The hub of a drone is a flat box of two laminate plates, each 2.5 mm thick. Posts keep the plates apart and give their screws a thread.

- The plates' inner faces are 46 mm apart.
- From below, each post takes an M3 x 8 countersunk screw through the plate. From above, some take the same screw. Others take an M3 x 12 through 5.5 mm of lid, shim and plate.
- One post may have to bear 165 N of battery load in a hard climb.
- An 8 mm cable passes with its centre 10 mm from the post's axis.
- The hub is closed, but damp air gets in.
- The drone has 14 posts, so 11,200 are needed a year. One kind should serve everywhere.

With 11,200 a year, the post should need as little cutting as possible. I take 7 mm round bar in aluminium 6061, saw it, face it to 46 mm and tap both ends. The outside stays as the bar comes, and clear anodising protects it from damp.

The longest screw enters 12 - 5.5 = 6.5 mm, so a full thread of 9 mm at each end leaves room for every screw. The drill goes 1.5 mm deeper for the tap. Both ends are alike, so a post can't be fitted upside down.

Round an M3 thread, 7 mm bar leaves a 2 mm wall. At 165 N the ring of metal sees about 5 MPa. Its surface stays 2.5 mm clear of the cable. A 0.5 mm chamfer takes the burr off each end, so the plates seat flat.

The part in build123d (millimetres):

```python
"""Hub post."""

from build123d import *

PITCH = {2: 0.4, 2.5: 0.45, 3: 0.5, 4: 0.7, 5: 0.8, 8: 1.25, 12: 1.75}
LEAD_IN = 0.5
HUB_INSIDE = 46
POST_D = 7
POST_THREAD = 9
UP = (Align.CENTER, Align.CENTER, Align.MIN)
DOWN = (Align.CENTER, Align.CENTER, Align.MAX)
CUT = Mode.SUBTRACT


def facing(origin, way):
    return Location(Plane(origin=origin, z_dir=way))


def bore(d, depth):
    Cylinder(d / 2, depth, align=DOWN, mode=CUT)


def tapped(d, depth):
    """A blind thread, drilled three pitches deeper."""
    bore(d, depth)
    bore(d - PITCH[d], depth + 3 * PITCH[d])


with BuildPart() as post:
    Cylinder(POST_D / 2, HUB_INSIDE, align=UP)
    chamfer(post.edges().filter_by(GeomType.CIRCLE), LEAD_IN)
    with Locations(facing((0, 0, HUB_INSIDE), (0, 0, 1)), facing((0, 0, 0), (0, 0, -1))):
        tapped(3, POST_THREAD)

result = post.part
```
